Design the carrying handle of a 6 litre cooking pot. It swings in two upright steel ears, each 2 mm thick with a 9 mm eye, centred 142.5 mm either side of the pot's axis and 168 mm above its base. The rim is a 7 mm bead centred at radius 133.3 and height 152. When not in use the handle must lie down on that rim and stay below 159 mm at the middle of its bow, because the foot of a removable stirrer passes over it there. It must not slip out of its ears, which can be threaded on before they are fixed to the pot. Allow 100 N lifted at the middle, with wet hands and steam around it, and 3,000 a year.

Lifted at the middle, each ear carries 50 N, so the crown bends under 50 × 142.5 = 7.1 N m. In 6 mm rod that is 336 MPa. Plain S355 would be almost at its yield of 355 MPa, so the rod is bright drawn, with a yield of 520 MPa, and zinc plated. At this bow radius a 7 mm rod would lie about 0.5 mm too high to pass under the foot; the 6 mm rod leaves 0.9 mm.

The bow is a half circle of 132.5 mm radius, which comes to rest on the outside of the bead. At each end the rod turns out through the eye on a 7 mm straight, then bends back beside the bow in a 50 mm tail with an 18 mm turned-in tip. The bends on both sides of the ear keep it captive.

All of it is bent from one rod on a wire former. The small bends have a 4 mm inside radius, tight enough to need a bend test on each new lot of rod.

The part in OpenSCAD (millimetres):

```openscad
/*
Bail, drawn flat, with the middle of the bow toward +y.

The origin is on the pot's axis, midway between the ears, on the line the bail swings about.
The rod sits at the bottom of the eyes, so this line is 166.5 mm above the pot's base.
*/

$fn = 96;

BAIL_D = 6;
BAIL_R = 132.5;
BAIL_BEND = 7;
BAIL_PIVOT = 7;
TAIL_L = 50;
TAIL_SPLAY = 8;
TAIL_TIP = 18;

// A flat line of straights and [radius, degrees] bends; plus turns left.
// Gives the stations along the line as [x, y, heading].
function track(start, heading, moves, i = 0) =
    i == len(moves) ? [[start.x, start.y, heading]]
    : is_list(moves[i]) ?
        let (
            turn = moves[i][1],
            r = sign(turn) * moves[i][0],
            c = start + r * [-sin(heading), cos(heading)],
            way = heading + turn,
            steps = ceil(abs(turn) / 360 * max($fn, 3 * abs(r)))
        )
        concat(
            [for (k = [0 : steps - 1])
                let (mid = heading + turn * k / steps)
                [c.x + r * sin(mid), c.y - r * cos(mid), mid]],
            track(c + r * [sin(way), -cos(way)], way, moves, i + 1)
        )
    : concat(
        [[start.x, start.y, heading]],
        track(start + moves[i] * [cos(heading), sin(heading)], heading, moves, i + 1)
    );

// A round rod of diameter d along the stations of a track.
module rod(line, d) {
    n = $fn;
    last = len(line) - 1;
    points = [
        for (s = line, j = [0 : n - 1])
            let (across = d / 2 * cos(360 * j / n), up = d / 2 * sin(360 * j / n))
            [s[0] - across * sin(s[2]), s[1] + across * cos(s[2]), up]
    ];
    sides = [
        for (i = [0 : last - 1], j = [0 : n - 1])
            let (
                k = (j + 1) % n,
                a = i * n + j,
                b = i * n + k,
                c = b + n,
                e = a + n
            )
            each [[a, e, c], [a, c, b]]
    ];
    ends = [
        [for (j = [0 : n - 1]) j],
        [for (j = [n - 1 : -1 : 0]) last * n + j]
    ];
    polyhedron(points = points, faces = concat(sides, ends), convexity = 6);
}

BAIL_TIP = [
    BAIL_R + BAIL_BEND + BAIL_PIVOT + TAIL_L * sin(TAIL_SPLAY) - TAIL_TIP,
    2 * BAIL_BEND + TAIL_L * cos(TAIL_SPLAY)
];
BAIL_END = [
    [BAIL_BEND, -90],
    BAIL_PIVOT,
    [BAIL_BEND, TAIL_SPLAY - 90],
    TAIL_L,
    [BAIL_BEND, -90 - TAIL_SPLAY],
    TAIL_TIP
];
BAIL = concat(
    [for (i = [len(BAIL_END) - 1 : -1 : 0]) BAIL_END[i]],
    [[BAIL_R, 180]],
    BAIL_END
);

rod(track(BAIL_TIP, 0, BAIL), BAIL_D);
```
